This pinion sits on a servo motor's shaft and drives a robot's base axis, at up to 4,000 rpm and 15.5 N m at peak, reversing all day in grease. From the motor's flange face, the 19 mm shaft has its shoulder at 17 mm and its end at 55 mm, with a 6 mm key and an M6 end thread for a 25 mm washer; the mating gear has 73 teeth of module 2, 14 mm wide between 41 and 55 mm, on an axis 97 mm away. Motor and pinion are lowered together through a 56 mm hole. The yearly need is 1,500.

With 73 teeth at 97 mm, module 2 leaves 24 for the pinion. It is then 52 mm over the teeth, and passes the 56 mm hole with 2 mm to spare all round.

The mesh lies far down the shaft, so a 34 mm hub, 22 mm long, spans the distance from the shoulder, and 18 mm of teeth follow, 2 mm wider than the gear at each end. At 40 mm in all it ends 2 mm past the shaft, so the end washer clamps the pinion and not the shaft.

Tooth load is 15.5/0.024 = 646 N, about 60 MPa at the root. That is light for 16MnCr5; the hard case is there against wear. Blank turned, keyway broached, teeth hobbed, then hardened and ground in the bore. The hub keeps 4.7 mm of steel over the keyway.

CAD program (build123d, mm):

```python
"""Pinion of J1, the base axis. z = 0 is the hub's end on the shaft's shoulder, 17 from the motor's flange face; z runs toward the shaft's end."""

from math import acos, cos, degrees, pi, radians, sin, tan
from typing import NamedTuple
from build123d import *

LEAD = 0.5


def toward(way):
    return Vector(*[(-1 if way[0] == "-" else 1) * (way[-1] == axis) for axis in "XYZ"])


def spot(way, level, point=(0, 0)):
    u, v = point[:2]
    return Vector({"X": (level, u, v), "Y": (u, level, v), "Z": (u, v, level)}[way[-1]])


def place(way, level, point=(0, 0), turn=0):
    return Location(Plane(spot(way, level, point), toward("Y" if way[-1] == "X" else "X"), toward(way))) * Rot(0, 0, turn)


def polar(radius, angle, centre=(0, 0)):
    return centre[0] + radius * cos(radians(angle)), centre[1] + radius * sin(radians(angle))


def oblong(u0, u1, v0, v1, radius=0):
    return [(u0, v0, radius), (u1, v0, radius), (u1, v1, radius), (u0, v1, radius)]


def legs(corners):
    """Each corner with the directions of its two sides, and its radius."""
    points = [Vector(*c[:2]) for c in corners]
    for k, p in enumerate(points):
        yield p, (points[k - 1] - p).normalized(), (points[(k + 1) % len(points)] - p).normalized(), (*corners[k], 0)[2]


def rounded(corners):
    """Each corner as its point, or as start, middle and end of its arc."""
    for p, a, b, radius in legs(corners):
        half = acos(a.dot(b)) / 2
        arc = [p + a * (radius / tan(half)), p + (a + b).normalized() * (radius / sin(half) - radius), p + b * (radius / tan(half))] if radius else [p]
        yield [(q.X, q.Y) for q in arc]


def sketch(way, level, corners):
    """A face from a list of corners, or from a circle (u, v, d)."""
    if isinstance(corners, tuple):
        return Face(Wire.make_circle(corners[2] / 2, Plane(place(way, level, corners))))
    runs = [[spot(way, level, p) for p in run] for run in rounded(corners)]
    sides = []
    for run, following in zip(runs, [*runs[1:], runs[0]]):
        sides += [Edge.make_three_point_arc(*run)] if len(run) == 3 else []
        sides.append(Edge.make_line(run[-1], following[0]))
    return Face(Wire(sides))


def prism(way, corners, low, high, mode=Mode.ADD):
    extrude(sketch(way, low, corners), high - low, dir=toward(way[-1]), mode=mode)


def spin(corners, at=Location(), mode=Mode.ADD):
    """Revolves an outline of (radius, z) about the z axis of a place."""
    revolve(sketch("Y", 0, corners).moved(at), Axis(at.position, Plane(at).z_dir), mode=mode)


def stepped(start, outside, inside=None, lead=LEAD):
    """The half section of a turned piece from steps (diameter, up to z), with every outside corner chamfered."""
    sides = []
    for steps in (outside, inside or [(0, outside[-1][1])]):
        begins = [start, *[step[1] for step in steps]]
        sides.append([p for (d, z, *end), z0 in zip(steps, begins) for p in ((d / 2, z0), ((*end, d)[0] / 2, z))])
    section = []
    for p, a, b, _ in legs(sharp := list(dict.fromkeys(sides[0] + sides[1][::-1]))):
        k = sharp.index((p.X, p.Y))
        shortest = min((Vector(*sharp[n % len(sharp)]) - p).length for n in (k - 1, k + 1))
        size = min(lead, 0.4 * shortest)
        section += [p + a * size, p + b * size] if lead and p.X and b.cross(a).Z > 0.99 else [p]
    return [(round(p.X, 3), round(p.Y, 3)) for p in section]


def cut_teeth(module, teeth, low, high):
    """Involute teeth, 20 degrees, with one tooth on the x axis."""
    pitch = module * teeth / 2
    base, root, beyond = pitch * cos(radians(20)), pitch - 1.25 * module, pitch + 1.1 * module
    radii = [max(base, root), pitch, beyond]
    flanks = [[spot("Z", low, polar(r, 180 / teeth + side * half_gap(module, teeth, r))) for r in radii] for side in (-1, 1)]
    floor = [spot("Z", low, polar(root, 180 / teeth + side * half_gap(module, teeth, base))) for side in (-1, 1) if root < base]
    bottom = [flanks[0][0], *floor, flanks[1][0]]
    lines = [*zip(bottom, bottom[1:]), *[(flank[2], spot("Z", low, polar(beyond + module, 180 / teeth))) for flank in flanks]]
    gap = Face(Wire([*[Edge.make_three_point_arc(*flank) for flank in flanks], *[Edge.make_line(*line) for line in lines]]))
    extrude([gap.rotate(Axis.Z, 360 * k / teeth) for k in range(teeth)], high - low, dir=(0, 0, 1), mode=Mode.SUBTRACT)


BACKLASH = 0.05  # of the module, off each tooth of a spur gear; a 32.54:1 reducer between the 73-tooth gear and the robot's axis leaves under 0.5 minutes of it there


def half_gap(module, teeth, radius, backlash=BACKLASH):
    """Half the angle between two teeth at a radius."""
    slope = acos(min(module * teeth / 2 * cos(radians(20)) / radius, 1))
    return degrees((pi / 2 + backlash) / teeth + tan(slope) - slope - tan(radians(20)) + radians(20))


class Motor(NamedTuple):
    """An AC servo motor with brake and absolute encoder. Its flange face is z = 0 and its shaft points up."""
    side: float
    flat: float
    corners: float
    flange: float
    pilot: float
    pilot_height: float
    circle: float
    screw: int
    body: float
    length: float
    shaft: float
    shaft_length: float
    key: float
    end_screw: int


LARGE = Motor(130, 54, 165, 12, 110, 5, 145, 8, 152, 190, 19, 55, 6, 6)
KEY_RISE = {2: 1, 3: 1.4, 5: 2.3, 6: 2.8}  # DIN 6885: depth of the hub's keyway by the key's width
J1_MODULE, J1_TEETH = 2, (24, 73)


class Gear(NamedTuple):
    """A keyed spur gear: its hub begins at z = 0, and its teeth follow."""
    module: float
    teeth: int
    hub: float
    hub_length: float
    length: float
    bore: float
    key: float

    def section(self, bore=None):
        return stepped(0, [(self.hub, self.hub_length), (self.module * (self.teeth + 2), self.length)], [(bore or self.bore, self.length)], 0.3)


J1_PINION = Gear(J1_MODULE, J1_TEETH[0], 34, 22, 40, LARGE.shaft, LARGE.key)


def keyway(bore, key, low, high):
    prism("Z", oblong(0, bore / 2 + KEY_RISE[key], -key / 2, key / 2), low, high, Mode.SUBTRACT)


gear = J1_PINION

with BuildPart() as blank:
    spin(gear.section())
    keyway(gear.bore, gear.key, 0, gear.length)
    cut_teeth(gear.module, gear.teeth, gear.hub_length, gear.length)

result = blank.part
```
